A pipette's three-wheel counter starts with this wheel, which turns with the volume screw: one turn is 10 µL, to be read to 0.5 µL or finer. Heights are from the deck it stands on.
- Screw: 8 mm thread, and above it a collar 8.5 mm across and 9 mm long. A slot 2 mm wide, whose floor is 3.2 mm from the axis, runs up the thread and 5.5 mm into the collar. The screw moves up and down 8.8 mm through the wheel; at its lowest the collar stands on the deck.
- Deck: a ring 13.6 mm across, 12 mm inside and 1.2 mm high to run on.
- Frame: 16.5 mm bore; ceiling at 18; a pointer 1.3 mm high at the back, opposite the pinion.
- Carry: once a turn, move an 8-tooth nylon pinion of module 0.75 by two teeth. It stands 10.5 mm in front of the axis. Four long teeth start at 3.3, the four between them at 4.8. Between carries it must stay locked.
- Two more wheels, from 6 to 18, need a bearing. Their bores narrow from 11.2 to 10.96 mm.
- Runs dry at 4 to 40 °C.
- 50,000 a year.

Fifty ticks round the drum make each one 0.2 µL. On a 16 mm drum they are 1 mm apart, which the eye can separate.

With ticks alone, nobody could tell which one stands at the pointer, and the volume within a turn couldn't be read. So the figures 0 to 9 stand over every fifth tick, 1 µL apart. They are 1.6 mm high, from 1.4 to 3 mm up: above the pointer, and below the pinion's long teeth, which would rub them. 0 is at +Y, and they rise clockwise seen from above, because the screw turns anticlockwise to a larger volume. A laser marks them dark after moulding, in a white acetal grade made for it; the tab sets the wheel's angle in the marking fixture.

A tab 1.95 mm wide reaches into the screw's slot, so the wheel turns with the screw but doesn't rise with it. The 0.05 mm of play at 3.65 mm radius is 0.8°, about a ninth of a tick.

The drum is 4.2 mm high. Above it stand two teeth that push the pinion once a turn, and a notch between them lets one of its long teeth through. For the rest of the turn two long teeth ride on the plain drum, which locks the pinion.

A groove underneath runs on the deck's ring, and the bore narrows to 8.6 mm on the screw's collar, so the wheel is centred at two heights. Its long hub carries the other two wheels with 0.1 mm a side.

Acetal moulds accurately and runs dry against nylon. The mould parts round the drum, so ticks and teeth both draw.

CAD program (FreeCAD, mm):

```python
"""Units wheel."""

import math
import FreeCAD as App
import Part
from FreeCAD import Vector

DRAFT = 0.01  # mm a mm, on long moulded faces
GATE_W = 1.2
GATE_SUNK = 0.6
SCREW_COLLAR_D = 8.5
SLOT_W = 2
SLOT_R = 3.2
MODULE = 0.75
WHEEL_TEETH = 20
PINION_STEP = 1.5
TOOTH_PLAY = 0.24
DRUM_R = 8
WHEEL_STEP = 6
CARRY_T = 1.6
TICK_L = 1.2
HUB_D = 11
WHEEL_PLAY = 0.1
COLLAR_PLAY = 0.05
RACE_R = 6.8
WAIST_H = 8.5
DRIVE_TAB_H = 2.8
WHEEL_GATE_H = 2
CARRY_ANGLE = 360 / WHEEL_TEETH - 90


def block(x, y, z):
    """A box between pairs of coordinates."""
    return Part.makeBox(x[1] - x[0], y[1] - y[0], z[1] - z[0], Vector(x[0], y[0], z[0]))


def turned(shape, angle):
    """A copy of the shape, turned about the wheel's axis."""
    return shape.rotated(Vector(0, 0, 0), Vector(0, 0, 1), angle)


def teeth(count, tip, angles, z0, z1):
    """Involute teeth at the given angles, on their root circle, from z0 to z1."""
    pitch_r = MODULE * count / 2
    base, root = pitch_r * math.cos(math.radians(20)), pitch_r - 1.25 * MODULE

    def unwound(r):
        return math.tan(math.acos(base / r)) - math.acos(base / r)

    def half(r):
        return (math.pi * MODULE / 2 - TOOTH_PLAY) / (2 * pitch_r) + unwound(pitch_r) - unwound(max(r, base))

    flank = [Vector(r * math.cos(half(r)), r * math.sin(half(r)), z0) for r in (root - 0.2, base, (base + tip) / 2, tip)]
    other = [Vector(p.x, -p.y, z0) for p in flank]
    outline = Part.Wire([
        Part.Arc(flank[1], flank[2], flank[3]).toShape(),
        Part.makeLine(flank[3], other[3]),
        Part.Arc(other[3], other[2], other[1]).toShape(),
        Part.makeLine(other[1], other[0]),
        Part.makeLine(other[0], flank[0]),
        Part.makeLine(flank[0], flank[1]),
    ])
    tooth = Part.Face(outline).extrude(Vector(0, 0, z1 - z0))
    core = Part.makeCylinder(root, z1 - z0, Vector(0, 0, z0))
    return core.multiFuse([turned(tooth, angle) for angle in angles]).removeSplitter()


ticks = 50

step = 360 / WHEEL_TEETH
hub, waist = 3 * WHEEL_STEP - 0.3, SCREW_COLLAR_D / 2 + COLLAR_PLAY
top = WHEEL_STEP - 0.2 - CARRY_T

wheel = Part.makeCylinder(DRUM_R, top)
tick = block((DRUM_R - 0.15, DRUM_R + 0.15), (-0.15, 0.15), (0, TICK_L))
wheel = wheel.cut(Part.makeCompound([turned(tick, 90 + 360 / ticks * k) for k in range(ticks)]))
# a laser marks the figures 0 to 9 over every fifth tick, from 1.4 to 3 up: 0 at +Y, rising clockwise seen from above

# the notch between the two teeth lets the pinion's long tooth through
gear = teeth(WHEEL_TEETH, DRUM_R + 0.1, [step * k - 90 for k in (0.5, 1.5)], top - PINION_STEP, top + CARRY_T)
notch = turned(block((DRUM_R - 2, DRUM_R + 2), (-1.1, 1.1), (top - PINION_STEP, top)), CARRY_ANGLE)
wheel = wheel.cut(notch.cut(gear))
gear = gear.common(Part.makeCylinder(DRUM_R, WHEEL_STEP))  # the teeth end flush with the drum
wheel = wheel.fuse(gear).removeSplitter()

# the gate's pocket lies under the notch, below the pinion
pocket = block((DRUM_R - GATE_SUNK, DRUM_R + GATE_SUNK), (-GATE_W / 2, GATE_W / 2), (WHEEL_GATE_H, WHEEL_GATE_H + PINION_STEP))
wheel = wheel.cut(turned(pocket, CARRY_ANGLE))

# the units wheel runs on the deck's ring and the screw's collar; it has the hub for the other two, and the tab for the screw's slot
hub_r = HUB_D / 2 + DRAFT * (WHEEL_STEP - top)
wheel = wheel.fuse(Part.makeCone(hub_r, hub_r - DRAFT * (hub - top), hub - top, Vector(0, 0, top)))
wheel = wheel.cut(Part.makeCone(waist + DRAFT * WAIST_H, waist, WAIST_H))
wheel = wheel.cut(Part.makeCone(waist, waist + DRAFT * (hub - WAIST_H), hub - WAIST_H, Vector(0, 0, WAIST_H)))
race = Part.makeCylinder(RACE_R + WHEEL_PLAY, 1.8).cut(Part.makeCone(5.6, 5.7, 1.8))
wheel = wheel.cut(race)
tab = block((SLOT_R + 0.1, 5), (0.025 - SLOT_W / 2, SLOT_W / 2 - 0.025), (0, DRIVE_TAB_H))

result = wheel.fuse(tab).removeSplitter()
Part.show(result)
```
